Lower half of a robotic mower's sealed chassis, 20,000 a year. Datum: ground under the drive axle; mm, x to the left, z up.

- Gearmotors: flanges bear at x ±140, z 100; spigot 46.8 with a 46 × 2 O-ring, screws on a 47 square. Wheel load 93 N, 37.5 further out.
- Casters: two 22 × 7 bearings each, x ±100, 326 ahead, outer faces at z 108 and 138.
- Cutter cup, diameter 84, 155 ahead, slides vertically on 6 mm pins at x ±57, feet at z 104. Wiper: diameter 94.9 when free, z 93 to 99; three retainer screws at radius 53, one of them straight behind. The 232 mm blade shield rises to z 87.
- Battery 98 × 70 × 22, 38 behind, loaded from below. Its plug, 12.7 × 7.4, stands 16 above it at x 38, 65 behind.
- Boards at z 128: 160 × 110 over the axle, with holes at x 0 and ±73, 48 behind, and at x -16 and ±73, 48 ahead; 92 × 44, 294 ahead, with holes at x ±40 on its middle line.
- Shell buffers, diameter 18, at x ±120, 269 ahead, and x 0, 130 behind: 8 float. Their washers lift 65 N at z 124.

Cover and hatch follow your design. Wet grass, stones.

The battery wants to be low and the cutter needs room below, so the tub has two depths. Its floor is at z 48 up to 33 mm ahead of the axle, just behind the shield. From there it is at z 100, 13 mm above the raised shield.

At this volume it is injection moulded. PP-GF30 is stiff and takes up hardly any water. Walls are 3.5 mm with 1.5° of draft, and ribs cross both floors. The tub opens upward, so a slide on each side forms the 47 mm motor socket, with a recess for the O-ring and four ribbed screw bosses.

The caster seats are moulded at 21.94 mm, a light press on the bearings. The well leaves the cup at least 0.3 mm a side. Each eye has a radius of 17 mm: 9 for the buffer and 8 for the float. A 4 × 4 mm groove round the rim takes the cover's seal. A guard hangs to z 46 on each side of the blades.

The model, in CadQuery:

```python
"""Chassis tub. The origin lies on the ground under the drive axle; +x is left and the nose points to -y.

Outlines and places on the plan are (across, ahead); the boards' holes and the battery's plug are (x, y).
"""

import math
import cadquery as cq

SIDES = (1, -1)  # left, right
WALL = 3.5
MEDIUM = 3.0
BIG_PILOT = 3.2
BIG_BOSS = 9.0
SMALL_PILOT = 2.3
SMALL_BOSS = 6.6
FLOAT = 8
COLUMNS = [(120, 269), (-120, 269), (0, -130)]
BUFFER = (18, 22)
EYE_R, EYE_Z = BUFFER[0] / 2 + FLOAT, 124
WHEEL_R = 100
CASTER_AT = (100, 326)
TUB = [(126, -98), (126, 228), (56, 278), (56, 345)]
TUB_DEEP = [(126, -98), (126, 35)]
TUB_CORNER, TUB_DRAFT = 18, 1.5
DEEP_Z, FLOOR_Z, RIM_Z, GUARD_Z = 48, 100, 138, 46
GROOVE_W, GROOVE_DEPTH, RIM_OUT = 4, 4, 6.5
COVER_EARS = [(45, -107, 90), (135, -66, 0), (135, 55, 0), (135, 135, 0), (135, 207, 0), (80, 272, -54.5), (65, 315, 0), (26, 354, -90)]  # across, ahead, the way it points
COVER_SCREWS, EAR_OUT = [(s * w, f) for w, f, _ in COVER_EARS for s in SIDES], 9  # from the wall to the screw
SOCKET_X = 140
SOCKET_BORE = 47
FLANGE_HOLES = 23.5
TOWER_FROM = 108
CASTER_SEAT = 21.94
SEAT_DEPTH = 7
FLOOR_RIBS, DEEP_RIBS = ((28, 88), (60, 96, 214, 250)), ((28, 88), (-38, 16))  # across to each side; ahead
BATTERY_AT = -38
BAY = (98.6, 70.6, 28)
BATTERY_PLUG = (38, 65)
HATCH_SCREWS = [(s * w, BATTERY_AT + s * f) for w, f in ((65, 30), (65, -30), (0, 48)) for s in SIDES]
BOARD_Z = 128
MAIN_AT = 0
MAIN_HOLES = [(-73, 48), (0, 48), (73, 48), (-73, -48), (-16, -48), (73, -48)]
FRONT_AT = 294
FRONT_HOLES = [(s * 40, 0) for s in SIDES]
CUTTER_AT = 155
CUP_D = 84
GUIDE_X = 57
GUIDE_FROM = 104
GUIDE_BOSS = 116
WIPER_R = 47
WIPER_Z = FLOOR_Z - 7
WIPER_SCREW_R = 53


def slope(degrees):
    return math.tan(math.radians(degrees))


def place(across, ahead, z=0.0):
    return cq.Vector(across, -ahead, z)


def round_about(radius, count, start=0.0):
    return [(radius * math.cos(a), radius * math.sin(a)) for a in (math.radians(start + 360 * k / count) for k in range(count))]


def plan(half):
    """A whole outline in x, y from its left half."""
    return [(w, -f) for w, f in half] + [(-w, -f) for w, f in reversed(half)]


def oblong(half_width, start, end):
    return plan([(half_width, start), (half_width, end)])


def tidy(body):
    """A body with its split faces merged, or as it is where their edges cannot be joined."""
    try:
        return body.clean()
    except Exception:
        return body


def join(body, *pieces):
    return tidy(body.union(cq.Workplane("XY").newObject(pieces), clean=False))


def remove(body, *pieces):
    return tidy(body.cut(cq.Workplane("XY").newObject(pieces).solids().combine(clean=False), clean=False))


def contour(points, z, inset=0.0, radius=0.0):
    """A closed outline at height z, moved inward by inset, with round corners."""
    points = [cq.Vector(x, y, z) for x, y in points]
    if sum(a.cross(b).z for a, b in zip(points, points[1:] + points[:1])) < 0:
        points.reverse()
    corners = []
    for a, p, b in zip(points[-1:] + points, points, points[1:] + points[:1]):
        u, v = (p - a).normalized(), (b - p).normalized()
        corner, turn = p + cq.Vector(0, 0, 1).cross(u + v) * (inset / (1 + u.dot(v))), math.atan2(u.cross(v).z, u.dot(v))
        back = max(radius - math.copysign(1, turn) * inset, 0.5) * abs(math.tan(turn / 2)) if radius else 0
        corners.append((corner - u * back, u, corner + v * back))
    edges = []
    for (start, way, end), (following, _, _) in zip(corners, corners[1:] + corners[:1]):
        edges += ([cq.Edge.makeTangentArc(start, way, end)] if radius else []) + [cq.Edge.makeLine(end, following)]
    return cq.Wire.assembleEdges(edges)


def prism(points, start, end, draft=0.0, inset=0.0, radius=0.0):
    """An outline drawn from one height to another, up or down, narrowing by its draft."""
    first = contour(points, start, inset, radius)
    if not draft:
        return cq.Solid.extrudeLinear(first, [], cq.Vector(0, 0, end - start))
    return cq.Solid.makeLoft([first, contour(points, end, inset + abs(end - start) * slope(draft), radius)], True)


def turned(profile, at=(0, 0, 0), tilt=0):
    """A profile of (radius, height) turned about an upright axis, then tilted about y."""
    body = cq.Workplane("XZ").polyline(profile).close().revolve(360, (0, 0, 0), (0, 1, 0))
    return body.val().moved(cq.Location(cq.Vector(at), cq.Vector(0, 1, 0), tilt))


def peg(d, start, end, at=(0, 0), draft=0.0):
    """A round boss, pin or hole along z: d at its start, narrower by its draft toward its end (wider, if that is negative)."""
    return turned([(0, start), (d / 2, start), (d / 2 - abs(end - start) * slope(draft), end), (0, end)], (*at, 0))


def pilot(d, mouth, end, at):
    """A cored hole for a thread-forming screw: d across at a third of its depth, with draft."""
    return peg(d + 2 / 3 * abs(end - mouth) * slope(0.7), mouth, end, at, 0.7)


def rod(d, start, end, draft=0.0):
    """A peg along x between two points: d at its start, narrower by its draft toward its end."""
    run = end[0] - start[0]
    length = abs(run)
    return turned([(0, 0), (d / 2, 0), (d / 2 - length * slope(draft), length), (0, length)], start, math.copysign(90, run))


def rib(a, b, start, end, thick=2.0):
    """A rib from a to b on the plan, with half a degree of draft from its root at start."""
    a, b = cq.Vector(a), cq.Vector(b)
    side = cq.Vector(0, 0, 1).cross(b - a).normalized() * (thick / 2)
    return prism([(p.x, p.y) for p in (a - side, b - side, b + side, a + side)], start, end, 0.55)


def tub_inset(z):
    """How far the tub's wall has drawn in at this height."""
    return (RIM_Z - z) * slope(TUB_DRAFT)


def tub_form(wall=0.0):
    """The tub's two depths as one body, wall inside its outer face."""
    top = RIM_Z - GROOVE_DEPTH - WALL
    return tidy(prism(plan(TUB), top, FLOOR_Z + wall, TUB_DRAFT, wall, TUB_CORNER).fuse(
        prism(plan(TUB_DEEP), FLOOR_Z + wall, DEEP_Z + wall, TUB_DRAFT, wall + (top - FLOOR_Z - wall) * slope(TUB_DRAFT), TUB_CORNER),
        prism(plan(TUB), top, RIM_Z + bool(wall), -0.6 if wall else 0, wall, TUB_CORNER)))


def flange_screws():
    return [(a * FLANGE_HOLES, WHEEL_R + b * FLANGE_HOLES) for a in SIDES for b in SIDES]


def socket_bores(side):
    """The holes of one motor socket, which a slide forms."""
    at = lambda x, y=0, z=WHEEL_R: (side * x, y, z)
    bore = turned([(0, -22), (SOCKET_BORE / 2 - 0.2, -22), (SOCKET_BORE / 2, -2.7), (25, -2.7), (25, -0.4), (25.4, 0), (25.4, 1), (0, 1)], at(SOCKET_X), side * 90)
    return [bore, *(rod(BIG_PILOT + 0.15, at(SOCKET_X + 1, y, z), at(TUB[0][0] - tub_inset(z) - 1, y, z), 0.7) for y, z in flange_screws())]


def board_posts():
    return [(x, y - MAIN_AT) for x, y in MAIN_HOLES] + [(x, y - FRONT_AT) for x, y in FRONT_HOLES]


def floor_ribs(grid, start, end, floor, high):
    """Ribs along and across one floor of the tub, from wall to wall."""
    lines = [(place(s * w, start), place(s * w, end)) for w in grid[0] for s in SIDES] + [(place(-TUB[0][0], f), place(TUB[0][0], f)) for f in grid[1]]
    form = tub_form(WALL / 2)
    return [piece for a, b in lines for piece in tidy(rib(a, b, floor + WALL - 1, floor + high, 2.4).intersect(form)).Solids()]


def ears(end, *ribs):
    """The ears for the cover's screws, from the rim to the height end. Each widens into the flange; it and its ribs are drawn about the screw, with the wall toward -x."""
    root, r = 1 - EAR_OUT, BIG_BOSS / 2 + 1.3
    ear = tidy(prism([(root, -12), (r, -r), (r, r), (root, 12)], RIM_Z, end, 1, 0, 3).fuse(*ribs))
    return [ear.moved(cq.Location(place(s * w, f), cq.Vector(0, 0, 1), 90 + s * (way - 90))) for w, f, way in COVER_EARS for s in SIDES]


def eyes():
    """Each eye stands out from the tub's wall on a plate with two ribs."""
    r, reach = EYE_R + MEDIUM, 33
    eye = tidy(peg(2 * r, RIM_Z, EYE_Z, draft=1).fuse(prism([(-reach + 2, -r + 1), (0, -r + 1), (0, r - 1), (-reach + 2, r - 1)], RIM_Z, RIM_Z - WALL, 1),
                                                      *(rib((-reach, s * (r - 3.2)), (-2, s * (r - 3.2)), RIM_Z - 1, EYE_Z + 1, 2.8) for s in SIDES)))
    return [eye.moved(cq.Location(place(w, f), cq.Vector(0, 0, 1), way)) for (w, f), way in zip(COLUMNS, (COVER_EARS[5][2], 180 - COVER_EARS[5][2], 90))]


def wiper_screws():
    return round_about(WIPER_SCREW_R, 3, 90)


centre, (caster_x, caster_f), seat = (0, -CUTTER_AT), CASTER_AT, CASTER_SEAT / 2
bay = oblong(BAY[0] / 2, BATTERY_AT - BAY[1] / 2, BATTERY_AT + BAY[1] / 2)
chimneys = [p for p in board_posts() if p[1] > 0]

tub = cq.Workplane(obj=tub_form())
# Rim with the seal's groove, the cover's bosses, the eyes, and an arm with a bearing tower for each caster
tub = join(tub, prism(plan(TUB), RIM_Z, RIM_Z - GROOVE_DEPTH - WALL, 1, -RIM_OUT, TUB_CORNER))
tub = join(tub, *ears(RIM_Z - WALL, peg(BIG_BOSS + 1, RIM_Z - 1, RIM_Z - 16, draft=1), rib((-EAR_OUT - 2, 0), (0, 0), RIM_Z - 1, RIM_Z - 15, 2.8)), *eyes())
for s in SIDES:
    tub = join(tub, prism([(s * w, -f) for w, f in ((58, 290), (caster_x + 4, caster_f - 12), (caster_x + 4, caster_f + 12), (58, 332))], RIM_Z, RIM_Z - WALL, 1))
    tub = join(tub, *(rib((s * 54, -f), (s * caster_x, -caster_f + d), RIM_Z - 1, TOWER_FROM + 2, 2.8) for f, d in ((295, 8), (326, -8))))
    tub = join(tub, peg(28.6, RIM_Z, TOWER_FROM, (s * caster_x, -caster_f), 0.6))
    # Motor socket: a tube for the flange's spigot, and four ribbed bosses
    socket = cq.Location(cq.Plane((s * SOCKET_X, 0, WHEEL_R), (0, 1, 0), (s, 0, 0)))
    tub = join(tub, rod(54, (s * SOCKET_X, 0, WHEEL_R), (s * 121, 0, WHEEL_R), -1))
    tub = join(tub, *(rod(BIG_BOSS, (s * SOCKET_X, y, z), (s * 121, y, z), -1) for y, z in flange_screws()))
    tub = join(tub, *(rib((y * 0.7, (z - WHEEL_R) * 0.7), (y, z - WHEEL_R), -19, 0, 2.6).moved(socket) for y, z in flange_screws()))
    # A guard hangs beside the blades
    tub = join(tub, rib((s * 122.6, -36), (s * 122.6, -214), FLOOR_Z + 1, GUARD_Z, 3.6))
tub = remove(tub, tub_form(WALL))
tub = remove(tub, prism(plan(TUB), RIM_Z - GROOVE_DEPTH, RIM_Z + 1, -1, -GROOVE_W, TUB_CORNER).cut(prism(plan(TUB), RIM_Z - GROOVE_DEPTH, RIM_Z + 1, 1, 0, TUB_CORNER)))
tub = join(tub, *floor_ribs(FLOOR_RIBS, TUB_DEEP[1][1] - WALL, TUB[-1][1], FLOOR_Z, 15), *floor_ribs(DEEP_RIBS, TUB_DEEP[0][1], TUB_DEEP[1][1], DEEP_Z, 22))
# Battery bay, open below, and the bosses of its hatch
tub = join(tub, prism(bay, DEEP_Z + 1, DEEP_Z + BAY[2] + WALL, 1, -WALL - 0.5, 3))
tub = join(tub, *(peg(BIG_BOSS, DEEP_Z + 1, DEEP_Z + 17, (w, -f), 1) for w, f in HATCH_SCREWS))
# Well for the motor cup, with the wiper's seat below, ribs, and bosses for the guide pins
tub = join(tub, turned([(0, WIPER_Z), (50, WIPER_Z), (50.2, FLOOR_Z + 1), (45.7, FLOOR_Z + 1), (45.3, 126), (0, 126)], (*centre, 0)))
tub = join(tub, *(peg(SMALL_BOSS + 0.6, WIPER_Z, FLOOR_Z + 1, (x, y - CUTTER_AT), -1) for x, y in wiper_screws()))
tub = join(tub, *(rib((x * 0.55, y * 0.55 - CUTTER_AT), (x, y - CUTTER_AT), FLOOR_Z + 1, FLOOR_Z + 12, 2.2) for x, y in round_about(80, 6, 30)))
tub = join(tub, *(peg(12, FLOOR_Z + 1, GUIDE_BOSS, (s * GUIDE_X, -CUTTER_AT), 1) for s in SIDES))
# Posts for the boards; the tall ones are hollow
tub = join(tub, *(peg(SMALL_BOSS, BOARD_Z, FLOOR_Z + 1, p, -0.6) for p in board_posts() if p[1] < 0))
tub = join(tub, *(turned([(0, DEEP_Z + 1), (7, DEEP_Z + 1), (5, BOARD_Z - 13), (SMALL_BOSS / 2 + 0.2, BOARD_Z - 11), (SMALL_BOSS / 2, BOARD_Z), (0, BOARD_Z)], (*p, 0)) for p in chimneys))

openings = [
    prism(bay, DEEP_Z + BAY[2], DEEP_Z - 1, -1, 0, 0.5),
    peg(15, DEEP_Z + BAY[2] - 1, DEEP_Z + BAY[2] + 5, BATTERY_PLUG),
    *(peg(9, DEEP_Z - 1, BOARD_Z - 14.5, p, 1.6) for p in chimneys),
    *(pilot(SMALL_PILOT, BOARD_Z + 1, BOARD_Z - 11 if p[1] > 0 else FLOOR_Z + WALL, p) for p in board_posts()),
    *(pilot(SMALL_PILOT, WIPER_Z - 1, FLOOR_Z + 1.2, (x, y - CUTTER_AT)) for x, y in wiper_screws()),
    *(turned([(0, EYE_Z - 1), (EYE_R, EYE_Z - 1), (EYE_R, EYE_Z), (EYE_R + 0.15, RIM_Z - 1), (EYE_R + 1.6, RIM_Z + 1), (0, RIM_Z + 1)], place(w, f)) for w, f in COLUMNS),
    turned([(0, WIPER_Z - 1), (WIPER_R + 0.4, WIPER_Z - 1), (WIPER_R, WIPER_Z + 0.6), (WIPER_R, FLOOR_Z - 1), (CUP_D / 2 + 0.3, FLOOR_Z - 1), (CUP_D / 2 + 0.6, 127), (0, 127)], (*centre, 0)),
    *(turned([(0, GUIDE_FROM), (2.97, GUIDE_FROM), (2.97, GUIDE_BOSS - 0.5), (3.9, GUIDE_BOSS + 0.5), (0, GUIDE_BOSS + 0.5)], (s * GUIDE_X, -CUTTER_AT, 0)) for s in SIDES),
    *(pilot(BIG_PILOT, RIM_Z + 1, RIM_Z - 17, (w, -f)) for w, f in COVER_SCREWS),
    *(pilot(BIG_PILOT, DEEP_Z - 1, DEEP_Z + 14, (w, -f)) for w, f in HATCH_SCREWS),
    *(turned([(0, TOWER_FROM - 1), (11.9, TOWER_FROM - 1), (seat, TOWER_FROM + 0.5), (seat, TOWER_FROM + SEAT_DEPTH), (9.8, TOWER_FROM + SEAT_DEPTH),
              (10.1, RIM_Z - SEAT_DEPTH), (seat, RIM_Z - SEAT_DEPTH), (seat, RIM_Z - 0.5), (11.9, RIM_Z + 1), (0, RIM_Z + 1)], (s * caster_x, -caster_f, 0)) for s in SIDES),
    *socket_bores(1),
    *socket_bores(-1),
]

result = remove(tub, *openings)
```
